A filter element is pushed blind on to a plain 41 mm spigot, up to 3 mm off centre, until its end cap meets the spigot's flat shoulder. Design that cap. With the shoulder face as zero and depths measured into the element, the cap must also form the outer wall of an O-ring groove at 4.1 mm. A flanged cup, 47 mm inside with a 2 mm rounded entry, forms the rest of the groove; it is welded to the back of the cap's face and should be centred by the cap. The 82 mm paper pack ends at 1.2 mm and is sealed in epoxy to 5.2 mm. A tube of 84.8 mm bore is bonded round the cap from 2 mm inward. A 52 mm core tube behind it passes 2,100 N to the shoulder, in oil up to 95 °C; 30,000 are needed yearly.

One drawn piece of 0.6 mm galvanised steel can guide, seal and hold the epoxy. The centre is drawn inward as a 45 degree cone, 48.7 mm at its mouth, which catches a spigot 3.85 mm off centre. The cone ends 3.5 mm deep, so its back lies at 4.1 mm and forms the groove wall.

The bore is 41.4 mm, 0.2 mm a side round the spigot. It is pierced from the face, so the spigot meets the cut's rounded side. The back of the cone also centres the cup by its rounded entry, to about 0.07 mm, so welding needs no separate locator.

The skirt is 84.5 mm outside, with 0.15 mm a side for the bond, and 83.3 mm inside, which clears the pack. At 10 mm deep it stands well above the epoxy. A 2 mm outer corner leads the cap into the tube. The face is flat under the core tube's load.

CAD program (CadQuery, mm):

```python
"""Outlet cap."""

from math import pi, tan
import cadquery as cq

JACKET_D, JACKET_T = 86, 0.6
SPIGOT_D = 41
GLAND_D = 47
OUTLET_PLAY, OUTLET_H, OUTLET_T, OUTLET_BEND = 0.15, 10, 0.6, 1.4
OUTLET_D, CORNER_R = JACKET_D - 2 * (JACKET_T + OUTLET_PLAY), OUTLET_BEND + OUTLET_T
MOUTH_D, CONE_H, OUTLET_BORE = GLAND_D + 1.7, 3.5, SPIGOT_D + 0.4  # the back of the 45 degree cone centres the seal holder


def turned(corners):
    """A half section through (radius, z) or (radius, z, corner radius), revolved about z."""
    points = [corner[:2] for corner in corners]
    section = cq.Sketch().polygon(points + points[:1])
    for r, z, radius in (corner for corner in corners if len(corner) == 3):
        section = section.reset().vertices(cq.selectors.NearestToPointSelector((r, z, 0))).fillet(radius)
    return cq.Workplane("XZ").placeSketch(section.reset()).revolve(360, (0, 0, 0), (0, 1, 0))


def outlet_skin(inset):
    """The outlet cap's outside or inside, from the axis over the entry cone to the rim; its face lies on z = 0 and its skirt points to -z."""
    mouth, floor, skirt = MOUTH_D / 2 + inset * tan(pi / 8), -CONE_H - inset, OUTLET_D / 2 - inset
    return [(0, floor), (mouth - CONE_H, floor, OUTLET_BEND + inset), (mouth, -inset, CORNER_R - inset), (skirt, -inset, CORNER_R - inset), (skirt, -OUTLET_H)]


bore = cq.Workplane("XY").circle(OUTLET_BORE / 2).extrude(-OUTLET_H)
cap = turned(outlet_skin(0) + outlet_skin(OUTLET_T)[::-1]).cut(bore)

result = cap
```
